Needed: the closed end of a small air cylinder, 20,000 a year. The datum is its joint face with the barrel.

- The barrel is 40 mm square with 7 mm corners, a 20 x 1.5 mm port strip and three switch slots; the cap continues that outline. A barrel rim, 27.44 mm outside and 25.8 mm inside at its tip, narrowing to 25 mm at the joint face, enters by 1.5 mm and must squeeze a 25.5 x 1 mm O-ring by a quarter.
- Four M8 screws on a 26 mm square hold it. They are 15 mm long under 12.5 mm heads, 6.8 mm high, which must lie below the outer face with at least 9 mm of screw in the barrel.
- The piston's nut, 11.5 mm across corners, and the rod's end reach 7.2 mm in at worst.
- A bumper 21.8 mm across and 2.2 mm long, with a 22.5 x 0.7 mm bead, stands 0.4 mm into the barrel.
- An M5 fitting on the strip supplies air.
- Outside, a bracket has a central 6 mm spigot, 2.5 mm long.
- 10 bar; 15 bar proof.

The rod's end decides the depth. A recess 16 mm across and 7.5 mm deep clears it by 0.3 mm at worst. The spigot needs a 6 mm hole, 3 mm deep, from the other side. In a 12.5 mm cap that leaves a 2 mm floor. Even if the whole floor were that thin, 15 bar would give 1.24 x 1.5 x 8² / 2² = 30 MPa, well within 6061-T6.

The blank is sawn from solid extrusion with the barrel's outline, so only the functional faces are machined before anodising. Pockets 7 mm deep sink the screw heads and leave 5.5 mm beneath them. The 8.2 mm holes keep the slots in line with the barrel's.

A channel 2.25 mm deep takes the rim and leaves 0.75 mm for the O-ring. The M5 port narrows to a 2.5 mm drilling that clears the channel by 1 mm and opens straight into the recess, so no cross drilling or plug is needed.

CAD program (CadQuery, mm):

```python
"""Rear cap."""

from math import tan, radians
import cadquery as cq

SIDE, CORNER_R, EDGE_R = 40, 7, 0.4
STRIP_W, STRIP_H = 20, 1.5
SLOT_MOUTH, SLOT_DEPTH = 5.3, 5
SLOT_W, SLOT_LIP = 7, 1.3  # T-slot for standard magnetic switches
SLOT_ANGLES = (0, 180, 270)
BOLT_SQUARE = 26  # ISO 21287 mounting pattern for a 25 mm bore
RIM_D = 27.5
RIM_L = 1.5
CAP_L, BREAK = 12.5, 0.2
POCKET_D, POCKET_DEPTH, POCKET_EDGE = 13.5, 7, 10.7
SCREW_HOLE = 8.2  # close, so that the slots of cap and barrel line up
PORT_D, PORT_PITCH, PORT_FROM_END = 5, 0.8, 8  # M5 port for push-in fittings
PORT_THREAD_L, PORT_DRILL_L, FEED_L = 5, 6.5, 14.2
FEED_D = 2.5
CHANNEL_W, RING_GAP = 1.6, 0.75  # channel for the barrel's rim, and what is left under it for the O-ring
FACE_Z = 0.4  # the face inside the channel, which stops the piston if a bumper is overloaded
SEAT_D, SEAT_Z, CATCH_D, CATCH_W = 21.8, 1.8, 22.5, 0.8  # bumper seat and its undercut
RECESS_D, RECESS_Z = 16, 7.5  # room for the piston nut
CENTRING_D, CENTRING_L = 6, 3  # centring hole for a mounting flange
TOP = SIDE / 2 + STRIP_H
PORT_Z = CAP_L - PORT_FROM_END
CHANNEL_BORE, CHANNEL_Z = RIM_D - 2 * CHANNEL_W, RIM_L + RING_GAP
CORNERS = [(i * BOLT_SQUARE / 2, j * BOLT_SQUARE / 2) for i, j in ((1, 1), (-1, 1), (-1, -1), (1, -1))]


def section(length):
    """The extruded outline that barrel and caps share."""
    body = (
        cq.Workplane("XY")
        .rect(SIDE, SIDE)
        .extrude(length)
        .edges("|Z")
        .fillet(CORNER_R)
        .union(cq.Workplane("XY").center(0, SIDE / 2).rect(STRIP_W, 2 * STRIP_H).extrude(length))
    )
    slot = (
        cq.Workplane("XY")
        .box(SLOT_DEPTH, SLOT_MOUTH, length, centered=(False, True, False))
        .union(cq.Workplane("XY").box(SLOT_DEPTH - SLOT_LIP, SLOT_W, length, centered=(False, True, False)))
        .translate((SIDE / 2 - SLOT_DEPTH, 0, 0))
    )
    for angle in SLOT_ANGLES:
        body = body.cut(slot.rotate((0, 0, 0), (0, 0, 1), angle))
    return (
        body.edges("|Z")
        .filter(lambda e: min(abs(e.Center().x), abs(e.Center().y)) <= STRIP_W / 2)
        .fillet(EDGE_R)
    )


def drilling(d, depth):
    """A drilled hole with its 140 degree point, from the mouth of the port down."""
    return (
        cq.Workplane("XY", origin=(0, TOP, PORT_Z))
        .polyline([(0, 0), (d / 2, 0), (d / 2, -depth), (0, -depth - d / 2 * tan(radians(20)))])
        .close()
        .revolve(360, (0, 0, 0), (0, 1, 0))
    )


def cap_body():
    """What both caps share: O-ring channel, bumper seat, screw pockets and port."""
    return (
        section(CAP_L)
        .cut(cq.Workplane("XY").circle(RIM_D / 2).circle(CHANNEL_BORE / 2).extrude(CHANNEL_Z))
        .cut(cq.Workplane("XY").circle(RIM_D / 2).extrude(FACE_Z))
        .faces("<Z")
        .edges("%CIRCLE")
        .edges(cq.selectors.RadiusNthSelector(-1))
        .chamfer(BREAK)
        .cut(cq.Workplane("XY").circle(SEAT_D / 2).extrude(SEAT_Z))
        .cut(cq.Workplane("XY").workplane(offset=SEAT_Z).circle(CATCH_D / 2).extrude(-CATCH_W))
        .copyWorkplane(cq.Workplane("XY", origin=(0, 0, CAP_L)))
        .pushPoints(CORNERS)
        .circle(POCKET_D / 2)
        .cutBlind(-POCKET_DEPTH)
        .rarray(SIDE, SIDE, 2, 2)
        .rect(SIDE - 2 * POCKET_EDGE, SIDE - 2 * POCKET_EDGE)
        .cutBlind(-POCKET_DEPTH)
        .pushPoints(CORNERS)
        .hole(SCREW_HOLE)
        .copyWorkplane(cq.Workplane("ZX", origin=(0, TOP, PORT_Z)))
        .pushPoints([(0, 0)])
        .cskHole(PORT_D, PORT_D + 2 * BREAK, 90, depth=PORT_THREAD_L)
        .cut(drilling(PORT_D - PORT_PITCH, PORT_DRILL_L))
        .cut(drilling(FEED_D, FEED_L))
    )


result = (
    cap_body()
    .cut(cq.Workplane("XY").circle(RECESS_D / 2).extrude(RECESS_Z))
    .copyWorkplane(cq.Workplane("XY", origin=(0, 0, CAP_L)))
    .pushPoints([(0, 0)])
    .hole(CENTRING_D, CENTRING_L)
)
```
